Under the roof of a transformer kiosk, a ceiling carries the insulation and closes off the rooms. Four equal pieces make up its length. Design one.

Datum: the middle of the piece, x along the building, y across it.

- Rafters run across at x = -575, 0 and 575; their feet are 40 mm wide, rest on top of the ceiling and are stitch welded to it. An end piece has no rafter at its outer edge.
- The next piece begins beyond x = ±575.
- The building's top rails lie below, with bearing faces from y = ±1,235 to ±1,273. Under an end piece a cross rail bears too, from 360 to 398 mm outward of the middle rafter's centre line. The gable's soffit, which is part of the roof, runs 38.5 mm below that piece's outer edge.
- M6 bolts come up through the rails into the middle rafter at y = ±1,252.
- The eaves boards stand at y = ±1,448; air must pass between them and the ceiling.
- Load: two stone wool slabs of 3.1 kg each.
- Damp air; 800 pieces a year.

Six kilograms of wool, spread over two or three rafters, is hardly a load, so weight decides the thickness. In 1 mm galvanised steel the sheet weighs 1.146 x 2.58 x 7.85 = 23 kg. At 1.5 mm the four sheets would add 46 kg to a roof that has to be lifted off.

It is a flat laser-cut rectangle without folds, because the rafters stiffen it and it must lie flat between their feet and the rails. The outer half of an end piece has only the cross rail to hold it up. While the roof is lifted off, 553 mm of sheet hangs free there, and under 98 N/m² of steel and wool its edge would sag 98 x 0.553⁴ / (8 x 17.5) = 0.065 m, or 65 mm, but the gable's soffit catches it after 38.5 mm. Even at the full 65 mm the stress would be only about 90 MPa, so it springs back, and the rail raises it again as the roof is set down.

Its length of 1,146 mm leaves 4 mm between neighbours, and each inner edge still laps 18 mm under the shared rafter's foot. Its width of 2,580 mm covers the rails' bearing faces with 17 mm to spare each side and stops 158 mm short of the eaves boards, which leaves the air its way. Two 8 mm holes at y = ±1,252 give the M6 bolts 1 mm of play all round.

The part in CadQuery (millimetres):

```python
"""Ceiling sheet."""

import cadquery as cq

LENGTH = 4400
WIDTH = 2700
OVERHANG = 100
ROOF_X = LENGTH / 2 + OVERHANG
ROOF_SHEET = ROOF_X / 2
CEILING_T = 1
ROOF_BOLT_Y = WIDTH / 2 - 98

result = (
    cq.Workplane("XY")
    .box(ROOF_SHEET - 4, WIDTH - 120, CEILING_T, centered=(True, True, False))
    .pushPoints([(0, -ROOF_BOLT_Y), (0, ROOF_BOLT_Y)])
    .circle(8 / 2)
    .cutThruAll()
)
```
